A ring that turns with a grinding spindle, keeps dust from its bearings and lets a fitter hold the shaft still.

From the front bearing's inner ring (y 0, toward the tool):
- Inner ring face 30 mm across; shaft 25.005 mm up to y 9, M24 thread from y 11.
- Two opposite keys, 3 mm wide and 8 mm long with round ends (5 mm straight), centred at y 4.4, stand 1.2 mm out of the shaft.
- A lock nut, 32 x 4.2 mm, clamps the ring. A 28 mm collet nut follows from y 19.
- Fixed cap around it: bore 32.6 mm up to y 7.8. From y 5.8 a 40.6 mm bore surrounds a finger 36.2 mm across, which ends at y 7.8.
- Fixed bracket: 42 mm hole, ending at y 29. The spanner needs 6 mm beyond it.
- Hold against 30 Nm; 16,000 rpm without contact.

The spanner can only reach the shaft ahead of the bracket, so the seal ring grows into a 35 mm long sleeve that ends 6 mm outside it. Its last 6.5 mm carry 36 mm flats.

At the rear, a 32 mm hub presses on the bearing's inner ring, chamfered down to that ring's 30 mm. A groove 2 mm deep, out to 36.8 mm, takes the cap's finger. Outside, the ring is 40 mm. Every sealing gap to the cap is 0.3 mm.

The ground 25.02 mm bore centres the ring. Its two keyways are 3.2 mm wide on 3 mm keys, so the keys cannot push it off centre. At 30 Nm each key carries 1,200 N on about 6 mm², or 200 MPa. That calls for heat-treated 42CrMo4.

From y 10 the bore opens to 33 mm, as room for lock nut and collet nut. The ring is turned, milled and broached; bore and clamped faces are ground.

The part in OpenSCAD (millimetres):

```openscad
// Labyrinth ring.

$fn = 96;
eps = 0.01;

EDGE = 0.3;  // broken edges
FRONT_BORE = 25;
FRONT_W = 9;
FRONT_INNER_LAND = 30;
SLIP = 0.04;  // play of spigots and spacers
SPACER_L = 4;
SPACER_OFFSET = 0.12;
BULKHEAD_Y = 87.5;
BULKHEAD_L = 2.5;
BEARING_1_Y = BULKHEAD_Y + BULKHEAD_L;
SPACER_Y = BEARING_1_Y + FRONT_W;
BEARING_2_Y = SPACER_Y + SPACER_L;
INNER_2_Y = BEARING_2_Y - SPACER_OFFSET / 2;
RING_Y = INNER_2_Y + FRONT_W;
RING_LIP_Y = 118;
RING_GROOVE_Y = 120;
RING_SEAT_Y = 122;
RING_END_Y = 147;
RING_BORE = FRONT_BORE + SLIP / 2;
RING_HUB_D = 32;
RING_LIP_BORE = 36.8;
RING_MOUTH_D = 33;
RING_D = 40;
SPANNER_FLATS = 36;  // one thin 36 mm spanner fits this ring and the disc flange
RING_FLATS_L = 6.5;
KEY_W = 3;
KEY_HUB_DEPTH = 1.4;
KEY_PLAY = 0.2;  // in the ring's keyways: its ground bore centres it, and the keys only back the lock nut's grip
KEYWAYS = [FRONT_BORE + 2 * KEY_HUB_DEPTH, KEY_W + KEY_PLAY];

// Half section: radius across, station along the spindle up.
module ring_section() {
    hub_chamfer = (RING_HUB_D - FRONT_INNER_LAND) / 2;
    polygon([
        // outside, from rear to front, with the finger room behind the lip
        [RING_HUB_D / 2 - hub_chamfer, RING_Y],
        [RING_HUB_D / 2, RING_Y + hub_chamfer],
        [RING_HUB_D / 2, RING_GROOVE_Y],
        [RING_LIP_BORE / 2, RING_GROOVE_Y],
        [RING_LIP_BORE / 2, RING_LIP_Y],
        [RING_D / 2 - EDGE, RING_LIP_Y],
        [RING_D / 2, RING_LIP_Y + EDGE],
        [RING_D / 2, RING_END_Y - EDGE],
        [RING_D / 2 - EDGE, RING_END_Y],
        // bore, from front to rear
        [RING_MOUTH_D / 2 + EDGE, RING_END_Y],
        [RING_MOUTH_D / 2, RING_END_Y - EDGE],
        [RING_MOUTH_D / 2, RING_SEAT_Y],
        [RING_BORE / 2 + EDGE, RING_SEAT_Y],
        [RING_BORE / 2, RING_SEAT_Y - EDGE],
        [RING_BORE / 2, RING_Y + EDGE],
        [RING_BORE / 2 + EDGE, RING_Y]
    ]);
}

// What is milled away above and below a pair of flats.
module flats(width, length) {
    for (side = [-1, 1])
        translate([0, side * width, 0])
            linear_extrude(length)
                square(width, center = true);
}

module ring() {
    difference() {
        rotate_extrude() ring_section();

        // both keyways
        translate([0, 0, RING_Y - eps])
            linear_extrude(RING_SEAT_Y - RING_Y + 2 * eps)
                square(KEYWAYS, center = true);

        translate([0, 0, RING_END_Y - RING_FLATS_L])
            flats(SPANNER_FLATS, RING_FLATS_L + eps);
    }
}

// The spindle runs along Y; the origin is the middle of the ring's rear face.
rotate([-90, 0, 0])
    translate([0, 0, -RING_Y])
        ring();
```
